The front plate of an electric slide carries the tool and passes thrust from a push rod. A separate table guides it, so it must float 0.5 mm up and down on the rod. Millimetres from the rod's axis, in the plane of the plate's rear face.

- Rod end behind it: flat, 22 across, with slots 3.6 wide and 2.5 deep above and below the axis. Two 3 mm pins fixed in the plate, 8.5 up and down, run in them.
- A bush on the rod end, 7.5 across with a 10.5 flange, leaves 2.54 between flange and rod end. The plate lies there with 0.04 play. The bush's screw head reaches 7.04 forward and must not stand proud.
- Table behind the top: M4 threads at ±15.5, dowel holes for 3 mm pins at ±9, all 26.8 up.
- Tool: M3 at ±13.5, ±8.5 and at ±8.5, 13 up; a 4 mm pin 21.5 up.
- Machine plate 21.5 below.
- 720 N both ways, 12 kg; 600 a year.

I mill it from 12 mm 6061-T6 plate in two set-ups, to 8 mm thick. That thickness buries the bush's screw head by about 1 mm and gives the tool's M3 threads 8 mm of length.

The joint with the rod sets the centre. A sink 11.5 across and 5.5 deep leaves a 2.5 web, which fits the 2.54 gap with the play asked for. The hole is 8.5 and the sink 11.5, so bush and flange both have 0.5 mm all round.

Pushing, the plate rests on the broad rod end. Pulling, only the flange holds it, on the ring from 8.5 to 10.5. That is 30 mm², so 720 N makes 24 MPa, which aluminium bears.

The rod's pins and the table's dowels are pressed into reamed holes. The two M4 heads are sunk 4.4 mm to keep the tool face clear. The lower edge ends 18 below the axis, 3.5 above the machine plate.

The model, in FreeCAD:

```python
"""Front plate. The origin is on the rod's axis in the front face, 8 mm ahead of the rear face; X runs back to the rod, Z up."""

import FreeCAD as App
import Part
from FreeCAD import Vector

WIDTH = 41
EDGE = 0.3  # broken edges
CLEARANCE = {2.5: 2.9, 3: 3.4, 4: 4.5}
COUNTERBORE = {2.5: 4.8, 3: 6, 4: 7.5}
MOUTH = 0.2  # chamfer of the sinks and the tool pin's hole; the M3 threads get twice this
PIN_PRESS_D = 2.98
PIN_DRILL, REAMER_ROOM = 2.8, 0.7  # the drilled hole goes this far past the reamer
TOOL_PIN_D = 4  # locating holes for the user's tooling
PLATE_T, PLATE_R = 8, 4.5
PLATE_TOP, PLATE_BOTTOM = 31.5, -18
PLATE_SCREW_Y, PLATE_SCREW_Z = 15.5, 26.8
PLATE_SCREW_SINK = 4.4
CENTRE_SINK_D, CENTRE_SINK = 11.5, 5.5
FACE_THREAD = 3
FACE_HOLE_Y, FACE_HOLE_Z = 13.5, 8.5
FACE_PAIR_Y, FACE_PAIR_Z = 8.5, 13
FACE_PIN_Z = 21.5
ROD_PIN_Z = 8.5
DOWEL_Y = 9
DOWEL_DEPTH = 4
PLATE_SCREWS = [(y, PLATE_SCREW_Z) for y in (-PLATE_SCREW_Y, PLATE_SCREW_Y)]
DOWELS = [(y, PLATE_SCREW_Z) for y in (-DOWEL_Y, DOWEL_Y)]
ROD_PINS = [(0, z) for z in (-ROD_PIN_Z, ROD_PIN_Z)]
FACE_HOLES = [(y, z) for y in (-FACE_HOLE_Y, FACE_HOLE_Y) for z in (-FACE_HOLE_Z, FACE_HOLE_Z)] + [
    (y, FACE_PAIR_Z) for y in (FACE_PAIR_Y, -FACE_PAIR_Y)]
FLOAT_HOLE_D = 8.5


def front_face(x=0.0):
    """A face that looks forward, to the tool."""
    return App.Placement(Vector(x, 0, 0), App.Rotation(Vector(0, -1, 0), Vector(0, 0, 1), Vector(-1, 0, 0), "ZXY"))


def rear_face(x=0.0):
    """A face that looks back, to the rod."""
    return App.Placement(Vector(x, 0, 0), App.Rotation(Vector(0, 1, 0), Vector(0, 0, 1), Vector(1, 0, 0), "ZXY"))


def hole(d, depth):
    return Part.makeCylinder(d / 2, depth, Vector(0, 0, 0), Vector(0, 0, -1))


def chamfered_hole(d, depth, mouth=MOUTH):
    cone = Part.makeCone(d / 2 + mouth, d / 2, mouth, Vector(0, 0, 0), Vector(0, 0, -1))
    return cone.fuse(hole(d, depth - mouth).translated(Vector(0, 0, -mouth)))


def dowel_hole(d, depth):
    return chamfered_hole(d, depth, EDGE).fuse(hole(PIN_DRILL, depth + REAMER_ROOM))


def place(tool, face, points):
    return [tool.translated(Vector(u, v, 0)).transformed(face.toMatrix()) for u, v in points]


plate = Part.makeBox(PLATE_T, WIDTH, PLATE_TOP - PLATE_BOTTOM, Vector(0, -WIDTH / 2, PLATE_BOTTOM))
plate = plate.makeFillet(PLATE_R, [e for e in plate.Edges if e.BoundBox.XLength > PLATE_T / 2])
plate = plate.makeChamfer(EDGE, [e for e in plate.Edges if e.BoundBox.XLength < PLATE_T / 2])

front = front_face()
screw_hole = chamfered_hole(COUNTERBORE[4], PLATE_SCREW_SINK).fuse(hole(CLEARANCE[4], PLATE_T))
centre_hole = chamfered_hole(CENTRE_SINK_D, CENTRE_SINK).fuse(hole(FLOAT_HOLE_D, PLATE_T))
holes = place(centre_hole, front, [(0, 0)])
holes += place(screw_hole, front, PLATE_SCREWS)
holes += place(chamfered_hole(FACE_THREAD, PLATE_T, 2 * MOUTH), front, FACE_HOLES)
holes += place(chamfered_hole(TOOL_PIN_D, PLATE_T), front, [(0, FACE_PIN_Z)])
holes += place(chamfered_hole(PIN_PRESS_D, PLATE_T, EDGE), front, ROD_PINS)
holes += place(dowel_hole(PIN_PRESS_D, DOWEL_DEPTH), rear_face(PLATE_T), DOWELS)

result = plate.cut(holes).removeSplitter()
Part.show(result)
```
